Please design the rod that joins the hydraulic piston to the table of a grinding machine. Measure from the piston's face. The piston is 40 mm long with an M16 thread right through it; a second rod screws in from the far side and takes half of that length. The table's bracket starts at 929 mm, is 20 mm thick and has an upright slot 17.5 mm wide. Behind it go a 3 mm washer and an M16 nut 14.8 mm high.

In between, the rod slides through a cylinder cap with a 25 mm bore and two O-rings, 25 x 2.5. It is pushed in through that cap, piston end first, after the seals are fitted. It pushes and pulls 2200 N at up to 67 mm/s over 635 mm, in oil, with coolant mist outside. We need 120 a year.

The long slide through two O-rings settles the surface: C45 bar, turned, ground, chromed against wear and coolant, and finished to 24.96 mm over the chrome. That leaves 0.04 mm in the cap's bore.

Pushing is the critical load for a slender rod. Taken as pinned at both ends, it buckles at π² x 206000 x 19050 / 929² = 45 kN, twenty times the load. The weakest section is the 13 mm undercut behind the piston thread, at 2200 / 133 = 17 MPa.

The piston stud is 19 mm long, so it stays in its half of the piston. Since this end enters the seals first, the body starts at 22.4 mm and widens over 3.6 mm, a 20 degree lead-in that spares the O-rings. The other stud is 42 mm long: bracket, washer and nut take 37.8 mm. Its thread starts 2 mm inside the bracket, so the nut can pull the shoulder tight against the slot's sides.

If the body were round from end to end, a spanner couldn't hold it while the piston thread and the nut are tightened, and pliers would score the chrome. So it has two flats, 22 mm across, from 905 to 920 mm, milled before the chrome goes on. That stretch never reaches the seals, and the shoulder stays whole. The piston itself is out of reach in its tube and would turn along, so the second rod's designer is asked for the same flats, 15 mm long, at that rod's outer end: the piston threads are tightened with a spanner on each rod.

The part in build123d (millimetres):

```python
"""Piston rod."""

from build123d import *

CUT = Mode.SUBTRACT
PLAY = 0.04
ROD_D = 25
LEAD_IN = (2.6, 3.6)  # 20 degrees: on the diameter, and along it
TABLE_X = (-750, 684)
PISTON_X = (-285, -245)
PISTON_ROD_L = TABLE_X[1] - PISTON_X[1]
ROD_STUD = 19
ROD_END = 42
ROD_FLATS, ROD_FLATS_Z = 22, (PISTON_ROD_L - 24, PISTON_ROD_L - 9)  # for a spanner: across, and along the rod where no seal runs


def outline(points):
    """A sketch through corners (u, v) or (u, v, radius)."""
    with BuildSketch(mode=Mode.PRIVATE) as sketch:
        Polygon(*[point[:2] for point in points], align=None)
        for u, v, *r in points:
            if any(r):
                fillet(sketch.vertices().sort_by_distance((u, v, 0))[0], r[0])
    return sketch.sketch


def turned(profile, mode=Mode.ADD, places=(Pos(),)):
    """A closed profile of (diameter, z) or (diameter, z, radius), revolved about the z of each place."""
    body = revolve(Plane.XZ * outline([(d / 2, *rest) for d, *rest in profile]), Axis.Z, mode=Mode.PRIVATE)
    with Locations(*places):
        add(body, mode=mode)


def stepped(start, *steps, hole=0, edge=0.5):
    """A shaft along z: each step is a diameter and where it ends. Both ends are chamfered."""
    starts = [start] + [z for _, z in steps]
    profile = [(d, z) for (d, end), begin in zip(steps, starts) for z in (begin, end)]
    (first, _), (last, end) = profile[0], profile[-1]
    turned([(hole, start), (first - 2 * edge, start), (first, start + edge), *profile[1:-1], (last, end - edge), (last - 2 * edge, end), (hole, end)])


def rod_lead_in(shoulder, way):
    turned([(ROD_D - PLAY - LEAD_IN[0], shoulder), (ROD_D - PLAY + LEAD_IN[0], shoulder), (ROD_D - PLAY + LEAD_IN[0], shoulder + 2 * way * LEAD_IN[1])], CUT)


with BuildPart() as part:
    stepped(-ROD_STUD, (16, -3), (13, 0), (ROD_D - PLAY, PISTON_ROD_L), (16, PISTON_ROD_L + ROD_END), edge=1.5)
    rod_lead_in(0, 1)
    with Locations(*[(side * (ROD_FLATS + ROD_D) / 2, 0, sum(ROD_FLATS_Z) / 2) for side in (-1, 1)]):
        Box(ROD_D, ROD_D, ROD_FLATS_Z[1] - ROD_FLATS_Z[0], mode=CUT)

result = part.part
```
